A 9 kg battery pack, 164 x 260 mm, stands in a folded metal pan in a robot that drives over sills. The pan's floor measures 167 x 263 mm between its walls, with an inside bend radius of 2 mm. Four M4 button heads, 7.6 mm across and 2.2 mm high, stand up from it at ±66 and ±112 mm from its centre. A strap holds the pack down through two foam pads, each 30 x 40 mm and squeezed by 30%. This part lies between pack and pan, keeps the plastic case off the screws and damps knocks. 500 a year.

The pack must rest on something soft that is thicker than the screw heads. A 3 mm sheet leaves 0.8 mm over their 2.2 mm. The pressure is small. The pack weighs 88 N, and the strap's foam, taken at 0.1 MPa on 2,400 mm², adds 240 N. Their 328 N on about 40,000 mm² is 8.2 kPa, so the rubber hardly sinks and the heads stay clear.

I choose EPDM, which ages slowly and keeps its spring under a standing load. A flat outline at this volume suits a steel-rule die, which costs little and cuts outline and holes in one stroke.

The pad is 158 x 254 mm, 4.5 mm short of the walls on every side, so that it lies flat and doesn't climb the pan's bends. Its corners are rounded to 5 mm. The four holes are 10 mm, which gives 1.2 mm round each head for the scatter of a glued, hand-laid sheet.

The model, in build123d:

```python
"""Battery pad."""

from build123d import *

SIDES = (-1, 1)  # the two sides of the pad's centre
BATTERY_W = 164
BATTERY_L = 260
PAD_T = 3
BATTERY_SCREWS = [(i * 66, j * 112) for i in SIDES for j in SIDES]
ADD, CUT = Mode.ADD, Mode.SUBTRACT
ORIGIN = [(0, 0)]


def prism(sketch, low, high, plane=Plane.XY, mode=ADD):
    """The sketch laid on a plane and extruded between two heights."""
    extrude(plane.offset(low) * sketch, high - low, dir=plane.z_dir, mode=mode)


def rounds(d, low, high, at=ORIGIN, plane=Plane.XY, mode=ADD):
    with BuildSketch() as sketch:
        with Locations(*at):
            Circle(d / 2)
    prism(sketch.sketch, low, high, plane, mode)


def holes(d, low, high, at=ORIGIN, plane=Plane.XY):
    rounds(d, low, high, at, plane, CUT)


def pads(size, r, low, high, at=ORIGIN, plane=Plane.XY, mode=ADD):
    """Rectangles with corner radius r; with half the width as r they are slots."""
    with BuildSketch() as sketch:
        with Locations(*at):
            if r == size[1] / 2:
                SlotOverall(*size)
            elif r:
                RectangleRounded(*size, r)
            else:
                Rectangle(*size)
    prism(sketch.sketch, low, high, plane, mode)


with BuildPart() as pad:
    pads((BATTERY_W - 6, BATTERY_L - 6), 5, 0, PAD_T)
    holes(10, 0, PAD_T, BATTERY_SCREWS)

result = pad.part
```
